The drone's nose has an amber lamp low on its chin, and this is its window. Datum: the middle of the opening, on the outer skin.

The opening is 40.4 x 13.4 mm with 6.2 mm corners, in a plastic wall that leans back 18° toward the bottom. The wall is 1.9 mm thick, but 1.3 mm close round the opening, where the skin is sunk by 0.6 mm. The lens goes in from behind. A 2.2 mm tapping screw, 6.5 mm long, comes from outside through the wall 13 mm below the middle and must find its hold in your part. Behind is a sealed box with the lamp board, upright, about 14.8 mm behind the skin at the middle. The box's floor meets the inside of the wall 16.7 mm below the middle, measured along the wall. Water must not get into that box through the opening or along the screw. It should be seen from the side as well as from the front. We need 150 a year.

At 150 a year I print it in tinted resin, face up, which needs no mould and allows a screw boss on the back.

The window is 40 x 13 mm, 0.2 mm clear all round, and stands 2 mm proud of the skin with a 1.8 mm rounded edge, so light also leaves sideways. Behind the wall a rim 1.5 mm thick reaches 2.5 mm past the window on every side. It stops the lens from coming out forward and gives a face to bond and seal. The back is hollowed to leave 2 mm at the front and sides.

A 7 x 9 mm boss below takes the screw. Its 1.7 mm hole is 5.5 mm deep in 6.5 mm of resin, so it stays blind and water can't follow the thread through the boss. Water that comes in round the screw could still creep between the boss and the wall, so the boss's front face must be bonded to the wall all round the hole, along with the rim. The screw enters the boss by 4.6 mm.

The boss ends 16.5 mm below the middle, only 0.2 mm short of the box's floor, and the tolerances of lens and panel can use that up. Try each lens dry before bonding, and file the boss's lower edge if it touches.

CAD program (CadQuery, mm):

```python
"""Amber lens."""

import math
import cadquery as cq

PILOT = {2.2: 1.7, 2.9: 2.3}
WALL = 2
CHIN_LEAN = 18
AMBER_LENS = (40, 13, 6)
LENS_RIM = 2.5


def sec(degrees):
    return 1 / math.cos(math.radians(degrees))


CHIN_WALL = WALL / sec(CHIN_LEAN)
CHIN_SCREW = -13  # below the middle of the amber lens


def lens(size, wall, rim_high):
    """A lens that stands through a wall, with a rim behind it; z = 0 is the skin."""
    w, h, r = size
    body = (
        cq.Workplane("XY", origin=(0, 0, -wall))
        .rect(w, h)
        .extrude(wall + 2)
        .edges("|Z")
        .fillet(r)
        .faces(">Z")
        .edges()
        .fillet(1.8)
    )
    rim = (
        cq.Workplane("XY", origin=(0, 0, -wall))
        .rect(w + 2 * LENS_RIM, h + 2 * rim_high)
        .extrude(-1.5)
        .edges("|Z")
        .fillet(r + rim_high)
    )
    hollow = (
        cq.Workplane("XY")
        .rect(w - 4, h - 4)
        .extrude(-wall - 1.5)
        .edges("|Z")
        .fillet(r - 2)
    )
    return body.union(rim).cut(hollow)


# its hole is blind, to keep the lamp box tight
boss = (
    cq.Workplane("XY", origin=(0, CHIN_SCREW + 1, -CHIN_WALL))
    .rect(7, 9)
    .extrude(-6.5)
)
pilot = (
    cq.Workplane("XY", origin=(0, CHIN_SCREW, -CHIN_WALL))
    .circle(PILOT[2.2] / 2)
    .extrude(-5.5)
)

result = lens(AMBER_LENS, CHIN_WALL, LENS_RIM).union(boss).cut(pilot)
```
